A one-piece bearing ring is filled with rollers through a radial hole, and this part closes the hole and completes the raceway. Sizes are from the ring's axis and the rollers' mid-plane.

- Hole: 8 mm H7, centred on the mid-plane, from a flat pocket wall at radius 33.8 out to the raceway. The ring's shoulders lie at radius 42.
- Raceway: 90° V for 5.5 mm rollers on an 85 mm circle. It must run on without a step.
- Pocket: open toward the axis, with a ledge 4.52 mm to one side of the mid-plane. A moving tube needs everything inside radius 32.
- A 2.5 mm m6 dowel, parallel to the ring's axis, passes at radius 36.
- Two rollers at once push the part toward the axis with up to about 1.4 kN.
- It must go in from the ring's bore, one way round only, and come out again during manufacture.
- 10,000 a year.

Rollers cross this piece on every turn, so it is 100Cr6, turned from bar, hardened to 60 HRC and ground on the shank to fit its own hole.

A 10.5 mm head, 1 mm thick, stops on the pocket wall and sets the depth. A flat on the head, 4.5 mm from the centre, faces the ledge with 0.02 mm of play, so the part fits one way only. That matters because the V is ground with the plug in its ring and must return to the same position. Along the ring's axis only the shank can see to that, as neither the flat nor the dowel holds the plug that way. A shank ground to a fixed 7.98 mm would have 0.02 to 0.035 mm of play in the H7 hole, and the V could come back with a step of up to 0.035 × sin 45° = 0.025 mm. So each shank is ground to its own hole, with at most 0.002 mm of play, which leaves a step of at most 0.002 × sin 45° = 0.0014 mm. It is drawn at 7.998 mm, for a hole of exactly 8 mm. A reamed hole isn't true enough for this fit, so the ring's designer is asked to have it honed, round and straight within 0.001 mm and still H7. Plug and ring stay a pair from then on. The nose ends 0.1 mm below the ring's shoulders.

The head can't resist the push toward the axis; the dowel does, in double shear: 1,400 / (2 × 4.9) = 143 MPa. Its cross hole is reamed to 2.5 mm.

An M3 thread in the head takes a stud, which holds the plug while it goes in and draws it out after grinding. A 0.3 mm chamfer leads the nose into the hole.

CAD program (build123d, mm):

```python
"""Filling plug. Lies along x; z is the ring's axis, and the rollers' mid-plane is at z = 10.8. Its V is ground and honed in its ring, so that the raceway can run through it without a step."""

import math
from build123d import *

LEAD = 0.3  # lead-in of pilots and seats
HOLE_EDGE = 0.25
DRILL_POINT = 140
SCREW_D = 3
SCREW_PITCH = 0.5
ROLLER_D = 5.5
ROLLER_PCD = 85
ROLLER_Z = 10.8
RING_GAP = 1  # between the rings' shoulders
RELIEF_W, RELIEF_DEPTH = 1.2, 0.2  # grinding relief under the point of each V
PLUG_D, PLUG_PLAY, PLUG_SUNK = 8, 0.002, 0.1  # ground to its own honed H7 hole, with this play at most; its nose just under the ring's shoulders
PLUG_HEAD_D, PLUG_HEAD_T, PLUG_FLAT, PLUG_THREAD, PLUG_DRILLED = 10.5, 1, 4.5, 2, 3
PLUG_SEAT = 33.8
PIN_D = 2.5
PIN_R = 36
V_DEPTH = ROLLER_D / math.sqrt(2)  # from the pitch circle to the point of a V
INNER_D = ROLLER_PCD - RING_GAP
PLUG_BACK, PLUG_NOSE = PLUG_SEAT - PLUG_HEAD_T, INNER_D / 2 - PLUG_SUNK


def half_section(points):
    """Half section of a ring from its corners (radius, z)."""
    with BuildSketch(Plane.XZ) as sketch:
        with BuildLine():
            Polyline(*points, close=True)
        make_face()
    return sketch.sketch


def raceway(side, stock=0.0):
    """Corners of a 90 degree V groove and its relief, front to rear. side: 1 in the outer ring, -1 in the inner."""
    pitch, depth = ROLLER_PCD / 2, V_DEPTH - stock * math.sqrt(2)
    mouth = RING_GAP / 2
    half = [(mouth, depth - mouth), (depth - RELIEF_W / 2, RELIEF_W / 2), (V_DEPTH + RELIEF_DEPTH, RELIEF_W / 2)]
    return [(pitch + side * r, ROLLER_Z + z) for r, z in half] + [(pitch + side * r, ROLLER_Z - z) for r, z in half[::-1]]


def turned(points):
    """A round body about z from the corners (radius, z) of its half section."""
    with BuildPart() as body:
        revolve(half_section(points), Axis.Z)
    return body.part


def chamfered_hole(d, depth, edge):
    """The room of a reamed hole that goes down from z = 0."""
    return turned([(0, 0), (d / 2 + edge, 0), (d / 2, -edge), (d / 2, -depth), (0, -depth)])


def tapped_hole(d, pitch, thread, drilled):
    """The room of a blind tapped hole that goes down from z = 0."""
    core = (d - pitch) / 2
    point = core / math.tan(math.radians(DRILL_POINT / 2))
    return turned([(0, 0), (d / 2 + HOLE_EDGE, 0), (d / 2, -HOLE_EDGE), (d / 2, -thread), (core, -thread), (core, -drilled), (0, -drilled - point)])


r, head = (PLUG_D - PLUG_PLAY) / 2, PLUG_HEAD_D / 2
with BuildPart() as plug:
    with Locations(Pos(0, 0, ROLLER_Z) * Rot(0, 90, 0)):
        add(turned([(0, PLUG_BACK), (head, PLUG_BACK), (head, PLUG_SEAT), (r, PLUG_SEAT), (r, PLUG_NOSE - LEAD), (r - LEAD, PLUG_NOSE), (0, PLUG_NOSE)]))
    with Locations((PLUG_SEAT, 0, ROLLER_Z + PLUG_FLAT)):
        Box(PLUG_HEAD_D, PLUG_HEAD_D, head, align=(Align.CENTER, Align.CENTER, Align.MIN), mode=Mode.SUBTRACT)
    revolve(half_section([(ROLLER_PCD / 2, ROLLER_Z + V_DEPTH), *raceway(-1)[1:-1], (ROLLER_PCD / 2, ROLLER_Z - V_DEPTH)]), Axis.Z, mode=Mode.SUBTRACT)
    # A stud in this thread holds the plug while it is put in, and draws it out again after grinding
    with Locations(Pos(PLUG_BACK, 0, ROLLER_Z) * Rot(0, -90, 0)):
        add(tapped_hole(SCREW_D, SCREW_PITCH, PLUG_THREAD, PLUG_DRILLED), mode=Mode.SUBTRACT)
    with Locations(Pos(PIN_R, 0, ROLLER_Z - r) * Rot(180, 0, 0)):
        add(chamfered_hole(PIN_D, PLUG_D, LEAD), mode=Mode.SUBTRACT)

result = plug.part
```
